Staff sometimes have to push or steer a delivery robot by hand. Each side of its bin has a recessed grip for the fingers.

- The bin's outer wall is 2 mm painted aluminium with an opening of 66 x 26, corners R4.
- An inner liner stands 21.5 behind the wall's outer face. It is closed and must not be touched or pierced.
- The space behind the wall can't be reached once the bin is built, so the grip goes in from outside.
- A hand may push with 200 N along the wall. The grip isn't used for lifting.
- No sharp edges, and the cut edge of the sheet must be covered.
- Two per robot, 400 a year.

The liner limits the depth: the cup reaches 20 behind the wall's face, 1.5 short of it. Inside, that leaves about 61 x 21 for the fingers.

Because nobody can reach behind the wall, the grip is bonded by a flange on the outside. The flange is 74 x 34 and 2 thick, covers the cut edge by 4 mm all round, and has its outer front edge rounded. The flange also has a radius of 1.5 mm all round the mouth of the recess, where the fingers bear: left as cut, that would be a sharp square corner and miss the need for no sharp edges. Its bond area is about 760 mm2, so 200 N along the wall gives 0.26 MPa in shear. If the bond should creep, the cup meets the opening's edge after 0.3 mm and the wall takes the push.

It is moulded in ABS, with walls close to 2 mm throughout. Cup and recess both have 1.5 degrees of draft toward the flange and no undercut, so a plain two-part aluminium tool will do. That suits a small part at 400 a year. The gate sits at the flange's lower edge.

CAD program (build123d, mm):

```python
"""Pull. Recessed grip, bonded by its flange."""

from build123d import *

DRAFT = 1.5
WINDOW_R = 7
PULL_CUT = (66, 26)
PULL_DEPTH = 20
PULL_T = 2
DOWN = (0, 0, -1)
AFT = (1, 0, 0)


def window(u, v, width, height, r=WINDOW_R):
    with BuildSketch() as outline:
        with Locations((u, v)):
            RectangleRounded(width, height, r)
    return outline.sketch


def grown(size, r, grow):
    """A rounded rectangle, grown all round."""
    return window(0, 0, size[0] + 2 * grow, size[1] + 2 * grow, r + grow)


def looking_down(z):
    return Plane((0, 0, z), AFT, DOWN)


def pull_recess():
    with BuildPart() as recess:
        extrude(looking_down(PULL_T) * grown(PULL_CUT, 4, -PULL_T - 0.2), amount=PULL_DEPTH, taper=DRAFT)
        fillet(recess.edges().group_by(Axis.Z)[0], 0.8)
    return recess.part


with BuildPart() as pull:
    extrude(grown(PULL_CUT, 4, 4), amount=PULL_T)
    fillet(pull.edges().group_by(Axis.Z)[-1], 1.5)
    extrude(looking_down(0) * grown(PULL_CUT, 4, -0.3), amount=PULL_DEPTH, taper=DRAFT)
    fillet(pull.edges().group_by(Axis.Z)[0], 2.5)
    add(pull_recess(), mode=Mode.SUBTRACT)
    fillet(pull.faces().sort_by(Axis.Z)[-1].inner_wires()[0].edges(), 1.5)  # the mouth, where the fingers bear

result = pull.part
```
